Please do the raised lip round a quarter of the wheel opening. It sits ahead of the axle at the robot's front left, and the same piece goes, turned round, at the rear right: 800 a year.

Sizes are from the floor point midway between the wheels. The axle is at x 0, z 80. The tyre has a radius of 80 mm and its outer face is at y 320. The shell's opening has a radius of 86.5 mm; its wall is at y 314.5 where z is 88 and leans inward by 2.5 degrees going up. Your piece starts at the shell's seam, x 8, and ends at its foot, z 53.5. Nothing may stand beyond y 325.

At the front, the chassis hinge brings the shell 5.3 mm closer to the tyre's top. It only sees knocks and scuffs.

The lip has to cover the tyre's outer face, so it goes out to y 321, 1 mm past the tyre and 6.5 mm proud of the wall. That shape is undercut for a shell formed in one pull, which is why it is a piece of its own.

The bore has a radius of 86.4 mm. With the hinge fully swung, about 1.1 mm is left to the tyre. A smaller bore would soon touch; a larger one would show the shell's cut edge.

From the lip the outside slopes back like a flat cone, so things slide off it. It stops just short of the wall: its outer edge stands 0.2 mm proud at the foot and 2.3 mm at the seam, where a loose strap or film can still catch. The back is hollowed, which leaves about 2 mm in the bore and the sloping face and avoids sink marks. Both end faces have 0.7 degrees of draft. It is moulded in ABS, like the shell that it is bonded to.

The model, in FreeCAD:

```python
"""Left arch."""

import math
import FreeCAD as App
import Part
from FreeCAD import Vector

SIDE = 316
SILL = 53
DRAFT = 2.5
SHELL_FOOT = SILL + 0.5
SHELL_GAP = 16
ARCH_R, ARCH_LIP_R, ARCH_RIM_R, ARCH_RIM_Z, ARCH_Y, ARCH_SLOPE = 86.5, 92, 105, 88, 321, 2.6
MOULD_DRAFT = 0.7
WHEEL_D = 160
AXLE_Z = WHEEL_D / 2


def tan(degrees):
    return math.tan(math.radians(degrees))


def half_space(point, normal):
    """A big box standing on the plane through point, on the side normal points to."""
    box = Part.makeBox(800, 800, 800, Vector(-400, -400, 0))
    box.Placement = App.Placement(point, App.Rotation(Vector(0, 0, 1), normal))
    return box


def flare(side, bore, under=0):
    """The cone round a wheel, outside a drafted bore, so far under its surface."""
    root, lip = SIDE - 12, ARCH_Y - under
    outline = [(bore, root), (ARCH_LIP_R + (lip - 0.7 - root) * ARCH_SLOPE, root), (ARCH_LIP_R, lip - 0.7), (bore + 0.3, lip)]
    points = [Vector(r, side * y, AXLE_Z) for r, y in outline]
    profile = Part.Face(Part.makePolygon(points + points[:1]))
    return profile.revolve(Vector(0, 0, AXLE_Z), Vector(0, 1, 0), 360)


def arch_body(side, bore, under, rim_r):
    rim = Part.makeCone(rim_r + 0.2, rim_r - 0.2, 22, Vector(0, side * (SIDE - 14), ARCH_RIM_Z), Vector(0, side, 0))
    return flare(side, bore, under).common(rim)


def arch_hollow(side):
    return arch_body(side, ARCH_R + 2, 2.4, ARCH_RIM_R - 4)


side = 1

wall_y = side * (SIDE - (ARCH_RIM_Z - SILL) * tan(DRAFT))
body, hollow = arch_body(side, ARCH_R - 0.1, 0, ARCH_RIM_R), arch_hollow(side)
piece = body.cut(hollow)
piece = piece.common(half_space(Vector(0, wall_y, ARCH_RIM_Z), Vector(0, side, tan(DRAFT))))
for (x, z), (ahead, up) in (((SHELL_GAP / 2, 0), (1, 0)), ((0, SHELL_FOOT), (0, 1))):
    piece = piece.common(half_space(Vector(x, wall_y, z), Vector(ahead, -side * tan(MOULD_DRAFT), up)))

result = piece.removeSplitter()
Part.show(result)
```
